- Links the upper arm of a small robot to its rolling forearm. The bend axis (y) and the roll axis (x, rearward) cross at the datum.
- Upper arm fork: inner faces at y ±54.5, round crotch of radius 98. The far face has a way, radius 49 to 64 and out to y 62, whose ends stop the bend against urethane pads, 6.35 mm thick, glued to both ends of this part's lug.
- Bend gear output: 48 mm across, face at y -45, eight M5 on a 34 circle, tightened from the far side.
- Hollow trunnion at y 53.5: 45 mm spigot, six M3 on a 52 circle.
- Roll gear: 64 mm body, 84 mm flange seated at x -43, twelve M3 on a 74 circle, entering from the front.
- Roll motor: 38 mm square, shaft at z -42.5, from x 3 to 72, on a plate.
- A harness passes from trunnion to roll axis.
- Peak bending torque 56 N m. 1,000 a year.

Two gears at right angles, a motor and a loop of harness share this link, so it is a hollow box. I gravity die cast it in A356 round one sand core, open to the rear. Walls are 5 mm. Left square, the core's lower front edge would come within 1.6 mm of the keel's sloping front, which is too thin to cast soundly. So this edge of the core is bevelled parallel to the slope, about 5 mm along x and 4 mm up, which leaves 5 mm there too.

The raw flanks stand at 52 mm, 2.5 mm off the fork. Apart from the stop lug, only the machined trunnion boss comes out further, to 53.5. A keel hangs to z -73 for the roll motor, which projects from the open rear under a cap. The web behind the bend gear's output is 7 mm, and its screws are reached through the 45 mm trunnion seat, before the trunnion goes in.

A cast lug on the far flank runs in the fork's way and stops the bend at both ends. At 55 mm radius it takes 56 / 0.055 = 1.0 kN. The fork meets it about 5.4 mm above its 16 x 9 mm root, so bending is near 14 MPa. The seats are milled from the casting, and edges that a hand can meet are broken: the keel's, the lug's and, along the flanks, the front rim's, which would otherwise stand square beside the rolling forearm. The rim is broken by 0.3 mm and no more, since the lug's foot begins 0.5 mm behind it.

The part in build123d (millimetres):

```python
"""Elbow."""

import functools
import math
from collections import defaultdict, namedtuple
from build123d import *

UP = (0, 0, 1)
NEAR = (0, -1, 0)
FAR = (0, 1, 0)
REAR = (1, 0, 0)
FRONT = (-1, 0, 0)
SIDES = (-1, 1)
ON_FLOOR = (Align.CENTER, Align.CENTER, Align.MIN)
DRAFT = 1
WALL = 5
LEAD_IN, EDGE_BREAK, CAST_EDGE, REAM_ROOM = 0.5, 0.3, 0.5, 0.6
PLATE = 3.04
PITCH = {2.5: 0.45, 3: 0.5, 4: 0.7, 5: 0.8, 6: 1, 8: 1.25}
CLEAR = {2.5: 2.9, 3: 3.4, 4: 4.5, 5: 5.5, 6: 6.6}
Unit = namedtuple("Unit", "od ft pcd n m body depth outz outd opcd on om bore shaft ind ipcd tail ratio")
J3_UNIT = Unit(78, 7, 71, 12, 3, 64, 4, 24, 48, 34, 8, 5, 0, 12, 15, 0, 19, 50)
J4_UNIT = Unit(84, 7, 74, 12, 3, 64, 28.5, 20, 54, 44, 12, 4, 21, 26, 33, 27, 35.5, 50)
PILOT = 2  # each output sits this deep in its link
Motor = namedtuple("Motor", "side flange pilot pcd m stator brake encoder shaft reach pulley end_sockets", defaults=[False])  # pulley: flange face to the belt's middle
J4_MOTOR = Motor(38, 5, 30, 45, 3, 54, 0, 15, 8, 13.5, 9.9)
Belt = namedtuple("Belt", "motor driven teeth width")  # HTD 3M
J4_BELT = Belt(32, 41, 65, 6)
BELT_PITCH = 3
SETTING_PIN = 4
EARTH_FACE, EARTH_SPOT, EARTH_LUG = 11, 1, 13  # the bare spot face under each casting's earth screw


def pitch_radius(teeth):
    return teeth * BELT_PITCH / (2 * math.pi)


def centres(belt):
    """Distance between the pulleys that an endless belt asks for."""
    a, b = pitch_radius(belt.driven), pitch_radius(belt.motor)
    c = belt.teeth * BELT_PITCH / 2
    for _ in range(20):
        slant = math.asin((a - b) / c)
        c = (belt.teeth * BELT_PITCH - a * (math.pi + 2 * slant) - b * (math.pi - 2 * slant)) / (2 * math.cos(slant))
    return c


def polar(r, angle, centre=(0, 0)):
    return centre[0] + r * math.cos(math.radians(angle)), centre[1] + r * math.sin(math.radians(angle))


def circle_of(n, pcd, centre=(0, 0), start=None):
    """A bolt circle; by default it straddles the first axis."""
    return [polar(pcd / 2, (180 / n if start is None else start) + k * 360 / n, centre) for k in range(n)]


def pairs(*spots):
    return [(a, s * b) for a, b in spots for s in SIDES]


def pairs_across(*spots):
    return [(s * a, b) for a, b in spots for s in SIDES]


SEAM = 80
FORK_IN = 54.5
CAST_GAP = 2.5  # between a link's raw flank and its fork; apart from the stop lug, only the trunnion's machined boss stands closer
ELBOW_FLANK = FORK_IN - CAST_GAP
TRUNNION_BOSS = 33
J3_SEAT = 62
J3_OUT = J3_SEAT + J3_UNIT.ft - J3_UNIT.outz
J3_WEB = 7
TRUNNION_SPIGOT = 45
TRUNNION_PCD = 52
ELBOW_FRONT, ELBOW_REAR, ELBOW_HALF, ELBOW_TOP, KEEL, CAP_END = -60, 48, 53.5, 62, -73, 90
ELBOW_SECTION = [(0, KEEL - 0.7), (35, KEEL), (38, -49), (50, -37), (ELBOW_FLANK, -22), (ELBOW_FLANK, 22), (48, 41), (32, 58), (24, ELBOW_TOP), (0, ELBOW_TOP + 0.5)]
CAP_SCREWS = [(37, 44, 45), (-37, 44, 135), (29, -67, -45), (-29, -67, -135)]
ELBOW_PLUGS = [(-41, -45, 42), (-51, -49, 26)]
LAMP_AT, ELBOW_MOUNTS = (38, 18), pairs((-15, 12), (20, -12))
J3_LUG = (162, 179)
J3_LUG_R = (50.5, 59.5)
J3_LUG_H = 8.5
J3_SETTING = (-39, -19)
J4_SETTING = (35, -33)
ELBOW_EARTH = (40, -2, 50)
FORE_REAR = -61
J4_OUT = FORE_REAR - PILOT
J4_SEAT = J4_OUT + J4_UNIT.outz
J4_BELT_X = J4_SEAT + J4_UNIT.tail + 1
J4_MOTOR_X, J4_MOTOR_Z = J4_BELT_X + J4_MOTOR.pulley, -centres(J4_BELT)
J4_SLOTS = pairs_across((25, -4), (25, 12))
Holes = namedtuple("Holes", "kind at out d depth name")  # kind: drill, ream, tap, pocket, or fit (bored, with a lead-in)


def at_x(x, spots):
    return [(x, y, z) for y, z, *_ in spots]


def at_y(y, spots):
    return [(x, y, z) for x, z, *_ in spots]


def at_z(z, spots):
    return [(x, y, z) for x, y, *_ in spots]


def shifted(spots, by):
    return [(a + by[0], b + by[1]) for a, b in spots]


def facing(at, out, x=None):
    return Location(Plane(origin=at, z_dir=out, x_dir=x or (FAR if abs(out[0]) > 0.9 else REAR)))


def sink(table):
    """Cuts a table of holes into the piece that is being built."""
    hanging = (Align.CENTER, Align.CENTER, Align.MAX)
    for h in table:
        with Locations(*[facing(p, h.out) for p in h.at]):
            Cylinder(h.d / 2, h.depth, align=hanging, mode=Mode.SUBTRACT)
            if h.kind == "tap":
                Cylinder((h.d - PITCH[h.d]) / 2, h.depth + 2 * PITCH[h.d], align=hanging, mode=Mode.SUBTRACT)
            if h.kind == "ream":
                Cylinder(h.d / 2 - 0.1, h.depth + REAM_ROOM, align=hanging, mode=Mode.SUBTRACT)
            if h.kind == "fit":
                Cone(h.d / 2 - LEAD_IN, h.d / 2 + LEAD_IN, 2 * LEAD_IN, align=hanging, mode=Mode.SUBTRACT)


def earth_holes(at, out, depth=9):
    return [Holes("pocket", [at], out, EARTH_FACE, EARTH_SPOT, "earth face"), Holes("tap", [tuple(Vector(at) - Vector(out) * EARTH_SPOT)], out, 4, depth, "earth screw")]


def prism(sketch, start, end, draft=0, plane=Plane.XY):
    """The sketch drawn from one height over the plane to another, narrowing by the draft."""
    face = sketch.faces()[0]
    solid = extrude(face if face.normal_at().Z > 0 else -face, abs(end - start), taper=draft, mode=Mode.PRIVATE).solid()
    return plane.offset(start).location * (solid if end > start else solid.mirror(Plane.XY))


def across(sketch, y0, y1, draft=0):
    """A side outline (x, z), drawn from y0 to y1."""
    return prism(sketch, -y0, -y1, draft, Plane.XZ)


def along(sketch, x0, x1, draft=0):
    """A cross section (y, z), drawn from x0 to x1."""
    return prism(sketch, x0, x1, draft, Plane.YZ)


def parted(sketch, half):
    """A side outline with its draft to both sides of the parting."""
    return across(sketch, 0, half, DRAFT).fuse(across(sketch, 0, -half, DRAFT))


def outline(points, inset=0, corner=0):
    with BuildSketch() as s:
        turn = sum(a[0] * b[1] - a[1] * b[0] for a, b in zip(points, [*points[1:], points[0]]))
        Polygon(*(points if turn > 0 else points[::-1]), align=None)
        if inset:
            offset(amount=-inset, kind=Kind.INTERSECTION)
        if corner:
            fillet(s.vertices(), corner)
    return s.sketch


def symmetric(half):
    return [*half, *[(-a, b) for a, b in half[::-1] if a]]


def window(a0, a1, b0, b1, corner=0):
    return outline([(a0, b0), (a1, b0), (a1, b1), (a0, b1)], corner=corner)


def disc(r, centre=(0, 0)):
    with BuildSketch() as s:
        with Locations(centre[:2]):
            Circle(r)
    return s.sketch


def tongue(spot, width, length=20):
    """A round-ended strip from (x, y) outward at an angle."""
    with BuildSketch() as s:
        with Locations(polar(length / 2, spot[2], spot)):
            SlotCenterToCenter(length, width, rotation=spot[2])
    return s.sketch


def creases(solid, angle):
    """The edges at which the skin turns by more than the angle."""
    normals = defaultdict(list)
    for face in solid.faces():
        for edge in face.edges():
            normals[edge].append(face.normal_at(edge @ 0.5))
    return [edge for edge, ways in normals.items() if ways[0].get_angle(ways[-1]) > angle]


def rod(d, low, high, at=(0, 0), mode=Mode.ADD):
    with Locations((*at, low)):
        Cylinder(d / 2, high - low, align=ON_FLOOR, mode=mode)


def hub_holes(unit, half, out, web):
    """What a link between two cheeks has for the reducer's output and for the trunnion"""
    return [
        Holes("pocket", [(0, -half, 0)], NEAR, unit.body + 2, half - out - PILOT, "room for the reducer"),
        Holes("fit", [(0, -out - PILOT, 0)], NEAR, unit.outd, PILOT, "output pilot"),
        Holes("drill", at_y(-out, circle_of(unit.on, unit.opcd)), NEAR, CLEAR[unit.om], web + 3, "output screws"),
        Holes("fit", [(0, half, 0)], FAR, TRUNNION_SPIGOT, 10, "trunnion seat"),
        Holes("pocket", [(0, -out + web + 2, 0)], FAR, TRUNNION_SPIGOT - 0.5, 2, "face under the output screws"),
        Holes("tap", at_y(half, circle_of(6, TRUNNION_PCD, start=0)), FAR, 3, 10, "trunnion"),
        Holes("ream", [(0, -out + web, 0)], FAR, 10, half - out + web, "datum on the axis"),
    ]


ELBOW_SIDE = [(ELBOW_FRONT - 3, -46), (-28, KEEL - 2), (CAP_END, KEEL - 2), (CAP_END, ELBOW_TOP + 2), (-32, ELBOW_TOP + 2), (ELBOW_FRONT - 3, 45.5)]
J4_LUG_X = J4_MOTOR_X - PLATE
ELBOW_POST = (*ELBOW_MOUNTS[-1], 52)


def j3_lug(stock=0):
    return outline([polar(r, a) for r, ends in zip(J3_LUG_R, (J3_LUG, J3_LUG[::-1])) for a in ends], -stock)


@functools.cache
def elbow_outside():
    with BuildPart() as p:
        add(along(outline(symmetric(ELBOW_SECTION)), ELBOW_FRONT, ELBOW_REAR))
        add(parted(outline(ELBOW_SIDE), SEAM), mode=Mode.INTERSECT)
        fillet([edge for edge in creases(p.part, 70) if ELBOW_FRONT + 1 < edge.center().X < ELBOW_REAR - 1], CAST_EDGE)  # along the keel
        add(parted(disc(39), ELBOW_FLANK))
        add(across(disc(TRUNNION_BOSS), ELBOW_FLANK, ELBOW_HALF, 5))
        add(across(j3_lug(), ELBOW_FLANK, ELBOW_FLANK + J3_LUG_H))
    return p.part


@functools.cache
def elbow_room(past=1):
    """The core, open to the rear"""
    with BuildPart() as p:
        add(along(outline(symmetric(ELBOW_SECTION), WALL), J4_SEAT + 10, ELBOW_REAR + past))
        add(parted(outline(ELBOW_SIDE, WALL), SEAM), mode=Mode.INTERSECT)  # bevels the lower front edge, for a full wall at the keel's slope
        add(across(disc(39), -SEAM, -J3_OUT + J3_WEB + 2), mode=Mode.SUBTRACT)
        add(across(disc(35), ELBOW_HALF - 8, SEAM), mode=Mode.SUBTRACT)
        for spot in CAP_SCREWS:
            add(along(tongue(spot, 9), ELBOW_REAR - 12, ELBOW_REAR + past), mode=Mode.SUBTRACT)
        for spot in ELBOW_MOUNTS:
            rod(10, ELBOW_POST[2], ELBOW_TOP, spot, Mode.SUBTRACT)
        add(along(tongue((*ELBOW_EARTH[1:], 90), EARTH_LUG), ELBOW_EARTH[0] - 8, ELBOW_EARTH[0]), mode=Mode.SUBTRACT)
        for s in SIDES:  # lugs for the motor plate
            add(along(window(s * 21, s * ELBOW_HALF, J4_MOTOR_Z - 9, J4_MOTOR_Z + 17, 2), J4_LUG_X - 7, J4_LUG_X), mode=Mode.SUBTRACT)
    return p.part


ELBOW_HOLES = [
    *hub_holes(J3_UNIT, ELBOW_HALF, J3_OUT, J3_WEB),
    *[Holes("pocket", [(x, -ELBOW_HALF, z)], NEAR, 11, ELBOW_HALF + y, "plug face") for x, y, z in ELBOW_PLUGS],
    *[Holes("tap", [spot], NEAR, 5, 7, "plug") for spot in ELBOW_PLUGS],
    Holes("pocket", [(ELBOW_FRONT, 0, 0)], FRONT, J4_UNIT.od + 1, J4_SEAT - ELBOW_FRONT, "mouth"),
    Holes("fit", [(J4_SEAT, 0, 0)], FRONT, J4_UNIT.body, 11, "reducer seat"),
    Holes("tap", at_x(J4_SEAT, circle_of(J4_UNIT.n, J4_UNIT.pcd)), FRONT, 3, 7, "reducer"),
    Holes("tap", at_x(ELBOW_REAR, CAP_SCREWS), REAR, 3, 7, "cap"),
    Holes("tap", at_x(J4_LUG_X, shifted(J4_SLOTS, (0, J4_MOTOR_Z))), REAR, 3, 8.5, "motor plate"),
    Holes("tap", at_z(ELBOW_TOP, [LAMP_AT]), UP, 8, 8, "lamp"),
    Holes("tap", at_z(ELBOW_TOP, ELBOW_MOUNTS[:-1]), UP, 4, 6, "user mounts"),
    Holes("tap", at_z(ELBOW_TOP, [ELBOW_POST]), UP, 4, 11.5, "user mount and tie post"),
    Holes("ream", at_y(ELBOW_FLANK, [J3_SETTING]), FAR, SETTING_PIN, 5, "J3 setting pin"),
    Holes("ream", at_x(ELBOW_FRONT, [J4_SETTING]), FRONT, SETTING_PIN, 6, "J4 setting pin"),
    *earth_holes(ELBOW_EARTH, REAR),
]

with BuildPart() as p:
    add(elbow_outside())
    add(elbow_room(), mode=Mode.SUBTRACT)
    split(bisect_by=Plane.XY.offset(ELBOW_TOP), keep=Keep.BOTTOM)
    sink(ELBOW_HOLES)
    chamfer(p.faces().sort_by(Axis.Y)[-1].edges(), EDGE_BREAK)  # the stop lug
    chamfer([edge for edge in p.faces().sort_by(Axis.X)[0].outer_wire().edges() if abs(edge.center().Y) > 40], EDGE_BREAK)  # the front rim, along the flanks

result = p.part
```
